Each cheek of a robot's turret is closed by one of these plates, which carries a 42 mm stepper outside and gears inside; it lies in a recess of 87 × 58 mm with 14.5 mm corners and M3 threads at (±36, ±21.5) from its centre. The motor's axis is at (7.5, 0), with a 22 mm pilot and M3 threads on a 31 mm square, and the intermediate shaft's 3 × 7 × 3 mm bearing, loaded with up to 115 N, is at (6.76, 15.73) in one cheek and (6.76, −15.73) in the other, with its wheel starting 5.5 mm from the motor's face. A sensor board inside needs M2 threads at (−26, ±8), a plastic cover outside needs M3 threads at (38.5, ±10), and two leads of 2.2 and 1.6 mm must pass from the recess's lower edge, which in either cheek is the long edge away from the intermediate shaft, to motor and sensor without touching the gears; 2000 plates are needed a year.

The two cheeks are mirror images: the intermediate shaft and the edge where the leads come in change sides. I give the plate a bearing seat, a notch and grooves on both sides of the motor and leave one of each empty, so a single part number serves both.

It is milled from 6061, 5 mm thick. The outline locates it, with 0.05 mm of play a side, and is cut in one set-up with the motor's pilot and the bearing seats. That saves dowels. Between the pilot and the seat's lead-in the metal narrows to 0.9 mm.

The motor's screws are countersunk from the gear side, because the intermediate wheel runs only 0.5 mm above the plate. The plate's own screws are countersunk from outside.

The leads run in grooves 5.4 mm wide and 2.6 mm deep on the outer face, round the motor and away from the teeth. The cover shuts them in. Notches at the edge let them out of the recess, and a 10 × 28 mm window leads to the sensor.

CAD program (CadQuery, mm):

```python
"""Motor plate."""

import math
import cadquery as cq

FIT = 0.01


def countersunk(m):
    """Clearance hole for an ISO 10642 screw."""
    return {2.5: 2.9, 3: 3.4, 4: 4.5}[m], 2.24 * m, 90


def corners(x, y):
    return [(x, y), (-x, y), (-x, -y), (x, -y)]


SHOULDER = (-17, 130)
B683 = (3, 7, 3)
MODULE = 0.5
PINION_TEETH, MIDDLE_TEETH, OUTPUT_TEETH = 18, 45, 96
FIRST_CENTRES, SECOND_CENTRES = MODULE * (PINION_TEETH + MIDDLE_TEETH) / 2, MODULE * (PINION_TEETH + OUTPUT_TEETH) / 2
PLATE_T = 5
MOTOR_PILOT = 22
MOTOR_SCREWS = corners(15.5, 15.5)  # NEMA 17
SMALL_SEAT_D, SMALL_LEAD_IN_D = B683[1] - FIT, B683[1] + 0.6
SMALL_RELIEF_D, SMALL_RELIEF_DEPTH = 5, B683[2] + 0.8
SENSOR_SCREWS = [(-8, 9), (8, 9)]
SENSOR_THREAD = 2


def middle_axis(motor_distance):
    """The intermediate shaft, along and across the line from the joint's axis to the motor's."""
    along = (SECOND_CENTRES**2 - FIRST_CENTRES**2 + motor_distance**2) / (2 * motor_distance)
    return along, math.sqrt(SECOND_CENTRES**2 - along**2)


YOKE_L = 92
YOKE_H = 63
YOKE_R = 17
MOTOR_Y = 7.5
CHEEK_MIDDLE = (SHOULDER[0] + middle_axis(MOTOR_Y - SHOULDER[0])[0], middle_axis(MOTOR_Y - SHOULDER[0])[1])
YOKE_RIM, PLATE_PLAY = 2.5, 0.05
PLATE_SCREWS, POD_SCREWS = corners(36, 21.5), [(38.5, -10), (38.5, 10)]
POD_THREAD = 3
LEAD_Y, LEAD_Z, LEAD_NOTCH, GROOVE_W, GROOVE_DEPTH, SENSOR_WINDOW = -18.5, 24.2, (-1, 11), 5.4, 2.6, -35  # the leads pass the wheel on the motor plate's outer side, in grooves that the plastic cover shuts


def square(w, h, r, at=(0, 0)):
    """A block as thick as the plate, with rounded corners."""
    return cq.Workplane("XY").center(*at).rect(w, h).extrude(PLATE_T).edges("|Z").fillet(r)


def groove(a, b):
    """A round-ended groove from point to point."""
    angle = math.degrees(math.atan2(b[1] - a[1], b[0] - a[0]))
    return (
        cq.Workplane("XY")
        .center((a[0] + b[0]) / 2, (a[1] + b[1]) / 2)
        .slot2D(math.dist(a, b) + GROOVE_W, GROOVE_W, angle)
        .extrude(GROOVE_DEPTH)
    )


CHEEK_SENSOR_SCREWS = [(SHOULDER[0] - y, x) for x, y in SENSOR_SCREWS]
CHEEK_MIDDLES = [(CHEEK_MIDDLE[0], s * CHEEK_MIDDLE[1]) for s in (1, -1)]  # one plate serves both cheeks

TOP = cq.Workplane("XY", origin=(0, 0, PLATE_T))
BOTTOM = cq.Workplane("XY").workplane(invert=True)

inset = YOKE_RIM + PLATE_PLAY
part = square(YOKE_L - 2 * inset, YOKE_H - 2 * inset, YOKE_R - inset)

# bearing seats with their lead-ins
part = (
    part.copyWorkplane(TOP)
    .pushPoints(CHEEK_MIDDLES)
    .cboreHole(SMALL_RELIEF_D, SMALL_SEAT_D, B683[2], SMALL_RELIEF_DEPTH)
    .faces(">Z")
    .edges(cq.selectors.RadiusNthSelector(0))
    .chamfer((SMALL_LEAD_IN_D - SMALL_SEAT_D) / 2)
)

# motor and sensor
part = (
    part.copyWorkplane(TOP)
    .pushPoints([(MOTOR_Y, 0)])
    .hole(MOTOR_PILOT + 0.1)
    .copyWorkplane(TOP)
    .pushPoints([(MOTOR_Y + x, y) for x, y in MOTOR_SCREWS])
    .cskHole(*countersunk(3))
    .copyWorkplane(TOP)
    .pushPoints(CHEEK_SENSOR_SCREWS)
    .hole(SENSOR_THREAD)
)

# windows, notches and grooves for the leads
part = part.cut(square(10, 28, 4, (SENSOR_WINDOW, 0))).cut(square(12, 12, 4, (28.5, 0)))
r = GROOVE_W / 2
part = part.cut(cq.Workplane("XY").center(LEAD_Y, 0).rect(GROOVE_W, 2 * LEAD_Z).extrude(GROOVE_DEPTH))
for s in (1, -1):
    corner = LEAD_Y, s * LEAD_Z
    notch = square(
        LEAD_NOTCH[1] - LEAD_NOTCH[0],
        YOKE_H - (LEAD_Z - r),
        3.2,
        (sum(LEAD_NOTCH) / 2, s * (YOKE_H + LEAD_Z - r) / 2),
    )
    part = (
        part.cut(notch)
        .cut(groove(corner, (LEAD_NOTCH[0] + 2 * r, s * LEAD_Z)))
        .cut(groove(corner, (SENSOR_WINDOW, s * 10)))
    )

# screws of the plate and the pod
part = (
    part.copyWorkplane(BOTTOM)
    .pushPoints(PLATE_SCREWS)
    .cskHole(*countersunk(3))
    .copyWorkplane(TOP)
    .pushPoints(POD_SCREWS)
    .hole(POD_THREAD)
)

result = part
```
